An electron microscope's X-ray detector slides back 30 mm along an axis that rises at 30°, on a guide that stands out from a flange; 60 are needed a year, for room air. Measured below that axis and out from the flange's face, the detector's body reaches 29 mm down and the flange 65 mm; the 288 mm shoe has a stem 27.9 mm wide and a foot 43.6 mm wide at 35.05 to 40.97 mm down; a lead screw runs 56.6 mm down with a 13 mm wide nut reaching 61.6 mm and a 13 mm wide bearing block 45 to 60 mm out, and a 6 mm handwheel shaft crosses 46.7 mm down, 38 mm out. An M4 thumb screw 38 mm down and 60 mm out pins the shoe, a plate at the far end stops it, and the filled detector, about 20 kg centred 170 mm from the flange horizontally, bends the root with 20 × 9.81 × 0.17 = 33 N m. Two M6 × 45 screws come through 25 mm of the flange, 51 mm down and 21 mm to either side of the axis; two M4 × 16 screws hold the 6 mm end plate, 52 mm down and 22 mm to either side. Two M3 × 16 screws enter the bearing block from the side opposite the handwheel, 48 mm down, 48.5 and 56.5 mm out; the thumb screw is on that side too.

Guide, screw housing and bracket are one bar here, so the shoe and its screw stay parallel. I mill it from 6061-T6, 60 × 35 mm, and anodise it black. Its length of 318 mm is the shoe plus 30 mm of travel.

A T-slot holds the shoe down, with 0.05 mm beside the stem and under the lips. Below it a channel 14 mm wide and 21.5 mm deep takes screw, nut and bearing block, and leaves a 2.5 mm floor. The top lies 30 mm below the axis, 1 mm clear of the detector.

The section modulus is about 6,700 mm³, so 33 N m gives 5 MPa. The end joint works harder: it would open about the lower edge, 14 mm from the two M6 screws, which share 33 / 0.014 = 2.4 kN. They go 20 mm into the bar.

The handwheel's hole crosses the channel into the far cheek, so its shaft is carried on both sides of the gear. Two sunk holes take the block's screws.

The model, in CadQuery:

```python
"""X ray rail. A T-slot guides the shoe; the lead screw lies in the channel under it."""

import cadquery as cq

CLEARANCE = {2: 2.4, 2.9: 3.4, 3: 3.4, 4: 4.5, 4.2: 4.8, 5: 5.5, 6: 6.6, 8: 8.4, 10: 11}
CAP_HEAD = {2: 3.8, 3: 5.5, 4: 7, 5: 8.5, 6: 10, 8: 13, 10: 16}
UNDER_TIP = {2: 1.5, 3: 2, 4: 2.5, 5: 3, 6: 3.5, 8: 4, 10: 5}  # a blind tapped hole is so much deeper than its screw
SHAFT_D = 6

XRAY_PORT = (136, 192)
HELICAL_CENTRES = 9.9
XRAY_FLANGE_S = (XRAY_PORT[1], 224)
XRAY_RAIL_END = 542
XRAY_RAIL_T = (-65, -30)
T_SLOT_DEPTH = 11
XRAY_RAIL_LENGTH = XRAY_RAIL_END - XRAY_FLANGE_S[1]
XRAY_CHANNEL = (7, -62.5)
XRAY_SCREW_Y = -56.6
XRAY_GEAR_S = 38
XRAY_BLOCK_SCREWS = [(-48, s) for s in (48.5, 56.5)]
XRAY_LOCK = (-19.3, -38, 60)
XRAY_RAIL_BOLTS = [(x, -51) for x in (-21, 21)]
XRAY_END_SCREWS = [(x, -52) for x in (-22, 22)]

bottom, top = XRAY_RAIL_T
half = [(30, bottom), (30, top), (14, top), (14, top - 5), (22, top - 5), (22, top - T_SLOT_DEPTH), (XRAY_CHANNEL[0], top - T_SLOT_DEPTH), XRAY_CHANNEL]
rail = cq.Workplane("XY").polyline(half + [(-x, y) for x, y in half[::-1]]).close().extrude(XRAY_RAIL_LENGTH)

wheel_shaft = (
    cq.Workplane("YZ", origin=(30, XRAY_SCREW_Y + HELICAL_CENTRES, XRAY_GEAR_S))
    .circle(SHAFT_D / 2)
    .extrude(-50)
)
lock = cq.Workplane("YZ", origin=XRAY_LOCK).circle(4 / 2).extrude(-12)

# M3 block screws, with their heads sunk in the side
block_holes = cq.Workplane("YZ").pushPoints(XRAY_BLOCK_SCREWS).circle(CLEARANCE[3] / 2).extrude(-30)
block_heads = (
    cq.Workplane("YZ", origin=(-XRAY_CHANNEL[0] - 10, 0, 0))
    .pushPoints(XRAY_BLOCK_SCREWS)
    .circle((CAP_HEAD[3] + 1) / 2)
    .extrude(-13)
)

# M6 x 45 through 25 at the flange, M4 x 16 through 6 at the far end
rail_bolts = (
    cq.Workplane("XY")
    .pushPoints(XRAY_RAIL_BOLTS)
    .circle(6 / 2)
    .extrude(45 - 25 + UNDER_TIP[6])
)
end_screws = (
    cq.Workplane("XY", origin=(0, 0, XRAY_RAIL_LENGTH))
    .pushPoints(XRAY_END_SCREWS)
    .circle(4 / 2)
    .extrude(-(16 - 6 + UNDER_TIP[4]))
)

result = (
    rail.cut(wheel_shaft)
    .cut(lock)
    .cut(block_holes)
    .cut(block_heads)
    .cut(rail_bolts)
    .cut(end_screws)
)
```
